Between a lamp's stem and its thin domed base sits a small visible ring that spreads the clamp force. Datum: the top of the base, on the lamp's axis.
- Below: a flat of sheet brass, 22 mm across and 0.6 mm thick, backed by an iron crown 18 mm across.
- Above: the stem's shoulder, 10 mm across, seated at 3 mm.
- Through it: the stem's M8 tail, pulled with 2500 N.
- It is seen from all sides and should match the aged brass of the base and stem.
- 1,000 a year, for dry rooms.

The force arrives on a narrow ring, 10 mm outside and 8.2 mm inside: 2500 N on 26 mm² is about 97 MPa. Drawn brass bar takes that, and under a wider flange the thin sheet sees far less.

So the collar is turned from free-cutting brass C360 and aged to match its neighbours. Its 19 mm flange just covers the 18 mm iron crown, which sends the force straight through the sheet into the iron, and it still lies inside the 22 mm flat.

Above the 1.2 mm flange a 15 mm boss rises to the full 3 mm and gives the stem solid metal to sit on. The hole is 8.2 mm, a close fit for the tail. The visible edges are rounded, 0.5 mm on the flange and 1 mm on the boss.

The part in FreeCAD (millimetres):

```python
"""Collar."""

import FreeCAD as App
import Part
from FreeCAD import Vector

EDGE, ROUND = 0.5, 1  # usual chamfer and radius
TAIL_HOLE = 8.2
COLLAR_D, COLLAR_T, BOSS_D, COLLAR_H = 19, 1.2, 15, 3


def rounded_disc(diameter, height, radius):
    """Disc on the XY plane with its top edge rounded."""
    disc = Part.makeCylinder(diameter / 2, height)
    top = [e for e in disc.Edges if e.BoundBox.ZMin > height - 0.01]
    return disc.makeFillet(radius, top)


flange = rounded_disc(COLLAR_D, COLLAR_T, EDGE)
boss = rounded_disc(BOSS_D, COLLAR_H, ROUND)
hole = Part.makeCylinder(TAIL_HOLE / 2, COLLAR_H)

result = flange.fuse(boss).cut(hole).removeSplitter()
Part.show(result)
```
